- Job: keep drips off the circuit boards inside a robotic mower's body. It is fitted after nearly all the wiring.
- Datum: middle of the main board, x to the left, y to the rear, heights from the deck.
- Boards fill x ±158, y −78 to +76.
- Four posts with M4 threads end 70 mm up, at x ±80.5, y ±68. Cables below reach 64 mm.
- Three sockets at y −63, x −16, 0 and +15 must stay reachable from above with the cover on.
- Cables rise past the front edge at y −94 and are up to 6.5 mm thick.
- Load: a few loose leads lie on top. Damp air, no direct spray.
- 500 a year.

Only falling drips have to be stopped, so a flat roof on the four posts is enough. Side walls would get in the way of the cables. I laser cut it from 1.52 mm aluminium sheet, which needs no bends, tool or coating in damp air.

The plate is 316 × 154 mm, exactly the field of the boards, and its front edge stays about 13 mm clear of the rising cables. The corners have an 8 mm radius. Four 4.5 mm holes take the M4 screws.

A notch 52 mm wide and 36 mm deep in the front edge opens the three sockets to a hand from above. The price is a small patch of board without a roof. The sheet overhangs the posts by 77.5 mm at each side, which is acceptable because it carries only leads.

The part in build123d (millimetres):

```python
"""Electronics cover. A roof on four posts, fitted after the harness: it keeps drips off the boards, and leaves three sockets open.

The origin lies 96 mm behind the main board's middle, on the sheet's underside, 70 mm over the deck.
"""

from build123d import *

T_THIN = 1.52
CLEAR = {3: 3.4, 4: 4.5, 5: 5.5, 6: 6.6, 8: 9, 12: 12.5}  # clearance holes
BOX_Y = (-174, -20)
BOX_W = 316
BOX_NOTCH = (52, 72, 8)
BOX_POSTS = [(x, y) for x in (-80.5, 80.5) for y in (-164, -28)]


def mirrored(points):
    """The points of the left half, then those of the right half, in order round the outline."""
    return [*points, *[(-p[0], *p[1:]) for p in reversed(points)]]


def outline(points, plane=Plane.XY):
    """A sketch through corners (u, v) or (u, v, radius)."""
    area = sum(a[0] * b[1] - a[1] * b[0] for a, b in zip(points, [*points[1:], points[0]]))
    with BuildSketch(plane) as sketch:
        Polygon(*[p[:2] for p in (points if area > 0 else points[::-1])], align=None)
        for p in points:
            if len(p) > 2 and p[2]:
                fillet(sketch.vertices().sort_by_distance((p[0], p[1], 0))[0], p[2])
    return sketch.sketch


with BuildPart() as cover:
    with BuildSketch():
        add(outline(mirrored([(BOX_W / 2, y, 8) for y in BOX_Y])))
        with Locations((0, BOX_Y[0])):
            RectangleRounded(*BOX_NOTCH, mode=Mode.SUBTRACT)
        with Locations(BOX_POSTS):
            Circle(CLEAR[4] / 2, mode=Mode.SUBTRACT)
    extrude(amount=T_THIN)

result = cover.part
```
